This gear runs in the wheel hub of a sorting robot. Three of them sit on fixed pins, 22.05 mm from the axis, between a sun of 18 teeth and an internal ring of 108. Both have module 0.7, a pressure angle of 20 degrees and teeth 10 mm wide.

Each gear turns on a drawn cup needle bearing, 12 mm outside and 8 mm long, pressed into it. Between the thrust shims on the pin there are 9.2 mm.

At peak the wheel gives 10.8 N m, which makes 95 N on each planet's teeth, in both directions. At top speed the planet turns at 1,100 rpm, in grease that is never changed. The fitter slides each gear endways into mesh with the sun, and the ring goes on endways afterwards. Six gears go into a robot, 6,000 a year.

The neighbours settle the tooth count: (108 − 18) / 2 = 45. The free choices are width, steel and ends.

I make it 9 mm wide, which leaves 0.2 mm of float between the shims. The tooth load is small: 95 / (9 × 0.7 × 0.4) = 38 N/mm² in bending. Wear decides the steel, as the grease has to last for life. So the gear is turned and hobbed in 16MnCr5 and case-hardened; bore and faces are ground afterwards, since hardening moves them.

The bore is ground to 12 N7, 11.977 to 11.995 mm, which a drawn cup in steel wants. It is drawn at the middle, 11.986 mm, with a 0.4 mm chamfer at one end to lead the bearing's cup in. The thin cup takes its shape from the bore, so a bore of 11.97 mm would be too tight: the 0.007 mm below the limit would come off the needles' play. Nearly 9 mm of steel lie between the bore and the tooth roots, so the press fit doesn't disturb the teeth.

The teeth are cut 0.06 mm thin for backlash. Their tips are turned off at an angle at both ends, so the gear finds its way into mesh when it is pushed in endways.

The model, in FreeCAD:

```python
"""Planet gear."""

import math
import FreeCAD as App
import Part
from FreeCAD import Vector

MODULE = 0.7
PLANET_TEETH = 45
BACKLASH = 0.06
PLANET_W = 9
TOOTH_LEAD = 0.7
NEEDLE_OD = 12
NEEDLE_SEAT = NEEDLE_OD - 0.014  # 12 N7, drawn at the middle of its band


def polar(r, angle):
    return Vector(r * math.cos(math.radians(angle)), r * math.sin(math.radians(angle)), 0)


def flank(teeth, inner, outer, thinner):
    """Points (radius, half angle) up an involute tooth of 20 degrees, thinner than standard at the pitch circle."""
    pitch = MODULE * teeth / 2
    base = pitch * math.cos(math.radians(20))
    involute = lambda r: math.tan(a := math.acos(min(base / r, 1))) - a
    half = (math.pi * MODULE / 2 - thinner) / 2 / pitch + involute(pitch)
    return [(r, math.degrees(half - involute(r))) for r in (inner, (inner + outer) / 2, outer)]


def gear_outline(teeth, internal=False):
    """A gear's teeth, or the gaps of an internal gear, with one of them on the x axis."""
    pitch = MODULE * teeth / 2
    low, high = (1, 1.25) if internal else (1.25, 1)
    root, base = pitch - low * MODULE, pitch * math.cos(math.radians(20))
    side = flank(teeth, max(root, base), pitch + high * MODULE, -BACKLASH if internal else BACKLASH)
    rise, fall = ([polar(r, way * a) for r, a in side] for way in (-1, 1))
    following = 360 / teeth - side[0][1]
    floor = [polar(root, side[0][1]), polar(root, following)] if root < base else []
    tooth = [
        Part.Arc(*rise).toShape(),
        Part.LineSegment(rise[-1], fall[-1]).toShape(),
        Part.Arc(*reversed(fall)).toShape(),
    ]
    tooth += Part.makePolygon([fall[0], *floor, polar(side[0][0], following)]).Edges
    edges = [edge.rotated(Vector(0, 0, 0), Vector(0, 0, 1), i * 360 / teeth) for i in range(teeth) for edge in tooth]
    return Part.Face(Part.Wire(edges))


def tooth_ends(tip):
    """What is turned off the tips of the teeth at the end face z = 0, to lead them into mesh."""
    lead = Part.makeCylinder(tip + 2 * TOOTH_LEAD, 2 * TOOTH_LEAD)
    lead = lead.cut(Part.makeCone(tip - TOOTH_LEAD, tip + TOOTH_LEAD, 2 * TOOTH_LEAD))
    # half a turn puts the cone's seam in a gap between two teeth
    return lead.rotated(Vector(0, 0, 0), Vector(0, 0, 1), 180)


PLANET_TIP = MODULE * (PLANET_TEETH + 2) / 2

gear = gear_outline(PLANET_TEETH).extrude(Vector(0, 0, PLANET_W))
gear = gear.cut(Part.makeCylinder(NEEDLE_SEAT / 2, PLANET_W + 2, Vector(0, 0, -1)))
bore_rim = [e for e in gear.Edges if len(e.Vertexes) == 1 and e.CenterOfMass.z > PLANET_W / 2]
gear = gear.makeChamfer(0.4, bore_rim)

lead = tooth_ends(PLANET_TIP)
gear = gear.cut(lead)
gear = gear.cut(lead.mirror(Vector(0, 0, PLANET_W / 2), Vector(0, 0, 1)))

result = gear
Part.show(result)
```
